Each arm of a camera quadcopter ends in a flat plate that the owner bolts a motor to. Origin on the motor's axis, with +x pointing outward, away from the arm.

- Motors up to 44 mm across must lie flat on it. They use M3 screws from below, in cross patterns from 16 × 19 to 25 × 30 mm, and need a 10 mm hole for the shaft's end.
- It rests on a moulded seat with a round 48 mm rim and a neck back to x = −48.5. M2 screws hold it at (−45, ±12.5), (−16, ±13) and (16, ±13).
- A button-head M3 screw, 5.7 mm across, stands on the seat at x = −33 and must stay reachable.
- In the transport case, a knock on the arm's end has to meet this plate before the motor. It may reach x = 100.
- Thrust 11 N up; knocks 10 N down.
- 16,000 a year, no carbon or glass laminate.

Some of the fixing screws lie under the motor, so their heads must sink in. An M2 countersink 4.5 mm across over a 2.5 mm hole is 1 mm deep. In 1.5 mm sheet that leaves 0.5 mm of straight hole; 1 mm sheet would be cut to a knife edge. I rout it from 7075-T6 and anodise it black.

The pad is 48 mm across with an 11 mm shaft hole. Eight radial slots, 3.2 mm wide, cover the motor patterns: four on the axes for the large ones and four at 45° for the small ones. A 6.2 mm hole clears the button head at x = −33.

Beyond the pad the plate narrows, then widens to a 30 mm guard with a round tip at x = 84. That is well past a 22 mm motor radius, so a flat wall meets the tip first. One long slot and two side slots take weight out of the guard. Two small ears with 2.8 mm holes stand at its root.

CAD program (CadQuery, mm):

```python
"""Motor plate. Neck, pad and slotted guard. Its screws are sunk, so that the motor lies flat."""

import cadquery as cq

MOTOR_PLATE_T = 1.5
ROUTER_R = 1.2  # inside corners of routed plates
PAD_R, PAD_BORE = 24, 11
MOTOR_SLOT_W = 3.2
MOTOR_SLOTS = [(0, 2, 9.5, 12.5), (90, 2, 9.5, 15.5), (45, 4, 8, 11)]  # angle, count, radii: M3 motor patterns 16 x 19 to 25 x 30
GUARD_NECK, GUARD_HALF, GUARD_FLARE, GUARD_TIP = 9.5, 15, (36, 44), 84
GUARD_SLOT, GUARD_SIDE_SLOT = (26.5, 77, 8), (45, 74, 4, 11.2)  # from, to, width, offset
GUARD_EAR, GUARD_EAR_D, GUARD_EAR_HOLE = (24, 11), 6.5, 2.8
NECK_START, NECK_HALF, NECK_FLARE = -48.5, 11, [(-28, 11), (-13, 20)]
POST_D = 5.4
PAD_SCREW = (16, 13)
SUNK_HOLE, SUNK_HEAD_D = 2.5, 4.5  # ISO 10642 M2: the pad is flat for motors to 48 across
EAR_SCREW = (-45, 12.5)
CROSS_SCREW_X = -33
CROSS_HEAD_HOLE = 6.2
SIDES = (1, -1)
PAD_SCREWS = [(x, side * y) for x, y in (EAR_SCREW, (-PAD_SCREW[0], PAD_SCREW[1]), PAD_SCREW) for side in SIDES]


def corners(body, *points):
    edges = body.edges("|Z")
    return body.newObject(
        [edges.edges(cq.selectors.NearestToPointSelector((*p, MOTOR_PLATE_T / 2))).val() for p in points]
    )


def motor_holes():
    """Shaft bore and eight radial slots for the motor's M3 screws."""
    holes = cq.Workplane("XY").circle(PAD_BORE / 2).extrude(MOTOR_PLATE_T)
    for angle, count, inner, outer in MOTOR_SLOTS:
        holes = holes.union(
            cq.Workplane("XY")
            .polarArray((inner + outer) / 2, angle, 360, count)
            .slot2D(outer - inner + MOTOR_SLOT_W, MOTOR_SLOT_W)
            .extrude(MOTOR_PLATE_T)
        )
    return holes


def mount_plan():
    """The round pad and the neck that flares into it."""
    flank = [(NECK_START, NECK_HALF), *NECK_FLARE]
    neck = (
        cq.Workplane("XY")
        .polyline(flank + [(x, -y) for x, y in reversed(flank)])
        .close()
        .extrude(MOTOR_PLATE_T)
    )
    return neck.union(cq.Workplane("XY").circle(PAD_R).extrude(MOTOR_PLATE_T))


shoulder = (GUARD_TIP - GUARD_HALF, GUARD_HALF)
bends = [(GUARD_FLARE[0], GUARD_NECK), (GUARD_FLARE[1], GUARD_HALF)]
ears = [(GUARD_EAR[0], side * GUARD_EAR[1]) for side in SIDES]

plate = (
    cq.Workplane("XY")
    .polyline([(0, GUARD_NECK), *bends, shoulder])
    .threePointArc((GUARD_TIP, 0), (shoulder[0], -shoulder[1]))
    .polyline([(x, -y) for x, y in reversed(bends)] + [(0, -GUARD_NECK)], includeCurrent=True)
    .close()
    .extrude(MOTOR_PLATE_T)
    .union(mount_plan())
)
plate = corners(plate, *[(x, side * y) for x, y in bends + NECK_FLARE[:1] for side in SIDES]).fillet(6)

ear_discs = cq.Workplane("XY").pushPoints(ears).circle(GUARD_EAR_D / 2).extrude(MOTOR_PLATE_T)
ear_width = 2 * (EAR_SCREW[0] - NECK_START)
cross_bar = (
    cq.Workplane("XY")
    .center(EAR_SCREW[0], 0)
    .slot2D(2 * EAR_SCREW[1] + ear_width, ear_width, 90)
    .extrude(MOTOR_PLATE_T)
)
plate = plate.union(ear_discs).union(cross_bar)
nooks = [(EAR_SCREW[0] + POST_D / 2, NECK_HALF), (GUARD_EAR[0] - 3, GUARD_EAR[1] + 1), (GUARD_EAR[0] + 3, GUARD_NECK)]
plate = corners(plate, *[(x, side * y) for x, y in nooks for side in SIDES]).fillet(ROUTER_R)

plate = plate.cut(motor_holes())

start, end, width = GUARD_SLOT
plate = plate.cut(
    cq.Workplane("XY")
    .center((start + end) / 2, 0)
    .rect(end - start, width)
    .extrude(MOTOR_PLATE_T)
    .edges("|Z")
    .fillet(3)
)
start, end, width, across = GUARD_SIDE_SLOT
plate = plate.cut(
    cq.Workplane("XY")
    .pushPoints([((start + end) / 2, side * across) for side in SIDES])
    .slot2D(end - start, width)
    .extrude(MOTOR_PLATE_T)
)

top = cq.Workplane("XY", origin=(0, 0, MOTOR_PLATE_T))
plate = (
    plate.copyWorkplane(top)
    .pushPoints(ears)
    .hole(GUARD_EAR_HOLE)
    .copyWorkplane(top)
    .pushPoints([(CROSS_SCREW_X, 0)])
    .hole(CROSS_HEAD_HOLE)
    .copyWorkplane(top)
    .pushPoints(PAD_SCREWS)
    .cskHole(SUNK_HOLE, SUNK_HEAD_D, 90)
)

result = plate
```
